In an electric gripper this link pulls a finger's spur toward a nut that travels along a screw. It joins two hardened 2 mm dowels 11.6 mm apart, one through the nut's 5 mm thick wing and one through the spur, 5 mm thick and 4.2 wide with a round end, and swings between 1.5° and 47° to the screw; the wing's corner reaches 3.3 mm from its dowel, and the axis of the 4 mm screw passes 3.6 mm from that dowel. The tension is at most 185 N, there is 10.9 mm of height between the floor and a circuit board, and 2,000 are needed a year.

A single flat bar would load each dowel from one side and tilt it. I fork the link at both ends instead, so each dowel is held above and below the piece it drives. The cheeks are 2.2 mm thick and 5.2 mm apart, which leaves 0.1 mm on each side of wing and spur.

At an eye the two cheeks keep about 6.8 mm² of section, so 185 N gives 27 MPa, an easy load for 6061-T6. The web between the cheeks is 2.6 mm wide. It starts 3.7 mm from the nut's dowel and stops 2.5 mm short of the spur's, clearing both by about 0.4 mm.

The link is milled from bar. Both eyes are reamed to 2.03 mm through the solid before the forks are opened, so upper and lower bores are in line and the dowels drop in by hand.

The model, in build123d:

```python
"""Link. Forked at both ends, over the nut and over the spur. Its dowels float, between the floor below and the circuit board or the roof of the gripper's housing above"""

from math import acos, sin, tan
from build123d import *

LEAD_IN = 0.3
RUN_D = 2.03
FINGER_H = 9.6
LINK_W, LINK_T, LINK_EDGE = 3.7, 2.2, 0.45  # each link is as high as a finger, and has two cheeks of this thickness
LINK_L = 11.6  # between the pins
LINK_WEB_W, LINK_WEB_FROM, LINK_WEB_TO = 2.6, 3.7, 9.1  # it joins the cheeks and clears screw, nut and spur


def rounded(corners):
    """A face through corners (x, y, radius)."""
    bends = []
    for k, (x, y, r) in enumerate(corners):
        here = Vector(x, y)
        back, on = ((Vector(*corners[j % len(corners)][:2]) - here).normalized() for j in (k - 1, k + 1))
        half = acos(back.dot(on)) / 2
        run = r / tan(half)
        bends.append((here + back * run, here + (back + on).normalized() * (r / sin(half) - r), here + on * run, r))
    edges = []
    for (start, middle, end, r), following in zip(bends, bends[1:] + bends[:1]):
        if r:
            edges.append(Edge.make_three_point_arc(start, middle, end))
        if (following[0] - end).length > 1e-6:
            edges.append(Edge.make_line(end, following[0]))
    face = Face(Wire(edges))
    return face if face.normal_at().Z > 0 else -face


def chamfered_plate(face, height, edge):
    with BuildPart() as plate:
        extrude(face, amount=height / 2, both=True)
        chamfer(plate.edges().group_by(Axis.Z)[0] + plate.edges().group_by(Axis.Z)[-1], edge)
    return plate.part


def link_outline():
    r = LINK_W / 2
    return rounded([(-r, -r, r), (LINK_L + r, -r, r), (LINK_L + r, r, r), (-r, r, r)])


def link_web():
    r = LINK_WEB_W / 2
    return rounded([(LINK_WEB_FROM, -r, r), (LINK_WEB_TO, -r, r), (LINK_WEB_TO, r, r), (LINK_WEB_FROM, r, r)])


with BuildPart() as link:
    add(chamfered_plate(link_outline(), FINGER_H, LINK_EDGE))
    for flip in (0, 180):
        with Locations(*[Location((x, 0), (flip, 0, 0)) * Pos(0, 0, FINGER_H / 2) for x in (0, LINK_L)]):
            CounterSinkHole(RUN_D / 2, RUN_D / 2 + LEAD_IN, FINGER_H, counter_sink_angle=90)
    with BuildSketch():
        Rectangle(4 * LINK_L, 2 * LINK_W)
        add(link_web(), mode=Mode.SUBTRACT)
    extrude(amount=FINGER_H / 2 - LINK_T, both=True, mode=Mode.SUBTRACT)

result = link.part
```
